This shaft joins a tow tractor's drive wheel to its bevel gear. Along the axis, from the middle of the 250 mm wheel, the hub's inner face is at -22 mm, with a 50 mm bore and five M12 bolts on an 84 mm circle. A seal for a 50 mm shaft lies at 4 to 12 mm, in oil. Two taper bearings of 35 mm bore have their inner rings at 14 to 31 and 72 to 89 mm, the second fitted from the gear's end. A spacer and a shim fill the gap between the rings, and another shim lies between the second ring and the gear. The gear centres on 35 mm from 90 mm and has an internal involute spline, module 1, 33 teeth, from 103 to 127 mm; an M30 x 1.5 lock nut, 9 mm wide, follows. The wheel carries 8 kN, with 2 kN sideways at the tread and up to 400 N m either way. Output is 150 a year.

Bending is worst at the first bearing, about 23 mm from the wheel's middle: 8 kN × 23 mm + 2 kN × 125 mm = 434 N m. On 35 mm that is 103 MPa, reversing each turn, so I choose tempered 42CrMo4, turned from bar. In a sharp corner such bending starts a crack, so the shoulder at 14 mm meets the bearing seat in a 1 mm fillet; the inner ring's chamfer clears that.

Flange and shaft are one piece, which saves a joint. The flange is 112 mm across and 16 mm thick, enough thread for M12, and a short spigot centres the hub. The 50 mm seal land is plunge ground, so that no spiral marks pump oil out.

The second bearing must pass over the spline. Its teeth, of full height, are therefore set 0.1 mm deeper into the shaft, at 34.8 mm across the tips. A 30 mm neck ahead of them lets the hob run out. It is the weakest section in torsion, at 400,000 × 16 / (π × 30³) = 75 MPa, and has a 2 mm fillet at its shoulder.

The M30 thread passes inside the gear's spline, and the nut clamps the gear and both inner rings.

The model, in build123d:

```python
"""Wheel shaft."""

import math
from build123d import *

TIGHT = 0.008  # on the radius of a k6 shaft or K7 housing
SLIP = 0.02  # off the diameter of a shaft on which a hub slides


def around(r, angles, centre=(0, 0)):
    """Points on a circle, at angles in degrees."""
    return [(centre[0] + r * math.cos(math.radians(a)), centre[1] + r * math.sin(math.radians(a))) for a in angles]


BACKLASH = 0.1  # taken off each gear's teeth
TAPERS = {"30204": (20, 47, 15.25, 14, 12), "30206": (30, 62, 17.25, 16, 14), "30207": (35, 72, 18.25, 17, 15)}  # bore, outside, width, cone, cup
OUTER_CONE = 14
SEAT_R = 1  # fillet at the first bearing's shoulder, within the inner ring's chamfer
INNER_CONE = 89
CROWN_END = 127
SHAFT_END = 138
FLANGE_FACE = -22
SPLINE_M, SPLINE_TEETH, SPLINE_SHIFT = 1, 33, -0.1  # the crown wheel's involute spline, over which the inner cone passes
CROWN_PILOT, SPLINE_START, NECK_D, NECK_R = 93, 104, 30, 2  # the neck between them lets the hob run out
WHEEL_BOLTS = around(42, range(0, 360, 72))


def holes(points, d):
    """Holes right through the part in hand, along z."""
    with Locations(*points):
        Hole(d / 2)


def outline(points, r=0, plane=Plane.XY):
    """A sketch of straight lines, its corners rounded by r."""
    with BuildSketch(plane) as sketch:
        Polygon(*points, align=None)
        if r:
            fillet(sketch.vertices(), r)
    return sketch.sketch


def turned(*points):
    """Revolves a half section (radius, z) about z in the part in hand."""
    revolve(outline(points, plane=Plane.XZ), axis=Axis.Z)


def flank(m, teeth, shift=0.0, backlash=BACKLASH):
    """One flank of a 20 degree involute tooth as (radius, half angle), from the base or root circle to the tip."""
    angle, r = math.radians(20), m * teeth / 2
    base, tip, root = r * math.cos(angle), r + m * (1 + shift), r - m * (1.25 - shift)
    involute = lambda a: math.tan(a) - a
    half = (m * (math.pi / 2 + 2 * shift * math.tan(angle)) - backlash) / (2 * r) + involute(angle)
    low = max(base, root)
    return root, [(q, half - involute(math.acos(base / q))) for q in (low + (tip - low) * (k / 5) ** 1.5 for k in range(6))]


def gear_outline(m, teeth, z, shift=0.0, backlash=BACKLASH):
    """A spur gear's outline at height z, with a tooth on +x."""
    root, side = flank(m, teeth, shift, backlash)
    spot = lambda r, a: Vector(r * math.cos(a), r * math.sin(a), z)
    edges, step = [], 2 * math.pi / teeth
    for a in (k * step for k in range(teeth)):
        for s in (-1, 1):
            edges.append(Edge.make_spline([spot(r, a + s * h) for r, h in side]))
            if side[0][0] > root:
                edges.append(Edge.make_line(spot(root, a + s * side[0][1]), spot(side[0][0], a + s * side[0][1])))
        edges.append(Edge.make_three_point_arc(*[spot(side[-1][0], a + s * side[-1][1]) for s in (-1, 0, 1)]))
        edges.append(Edge.make_three_point_arc(*[spot(root, b) for b in (a + side[0][1], a + step / 2, a + step - side[0][1])]))
    return Face(Wire(edges))


def lock_thread(start, end):
    """The half section of an M30 x 1.5 thread with its relief and chamfer."""
    return [(13.9, start), (13.9, start + 3), (15, start + 3), (15, end - 1.2), (13.8, end), (0, end)]


pilot, neck, thread_start = (TAPERS["30207"][0] - SLIP) / 2, NECK_D / 2, CROWN_END - 3
with BuildPart() as shaft:
    turned((0, FLANGE_FACE - 12), (24, FLANGE_FACE - 12), (24.98, FLANGE_FACE - 11), (24.98, FLANGE_FACE), (56, FLANGE_FACE), (56, -6), (25, -6), (25, OUTER_CONE - 1), (24, OUTER_CONE),
           (17.5 + TIGHT, OUTER_CONE), (17.5 + TIGHT, INNER_CONE - 2), (pilot, INNER_CONE - 1), (pilot, CROWN_PILOT), (neck, CROWN_PILOT), (neck, thread_start), *lock_thread(thread_start, SHAFT_END))
    extrude(gear_outline(SPLINE_M, SPLINE_TEETH, SPLINE_START, SPLINE_SHIFT), amount=thread_start - SPLINE_START, dir=(0, 0, 1))
    fillet([edge for edge in shaft.edges().filter_by_position(Axis.Z, CROWN_PILOT - 1, CROWN_PILOT + 1) if edge.radius < neck + 0.1], NECK_R)
    fillet(shaft.edges().filter_by_position(Axis.Z, OUTER_CONE - 0.1, OUTER_CONE + 0.1).sort_by(SortBy.RADIUS)[0], SEAT_R)
    holes(WHEEL_BOLTS, 12)

result = shaft.part
```
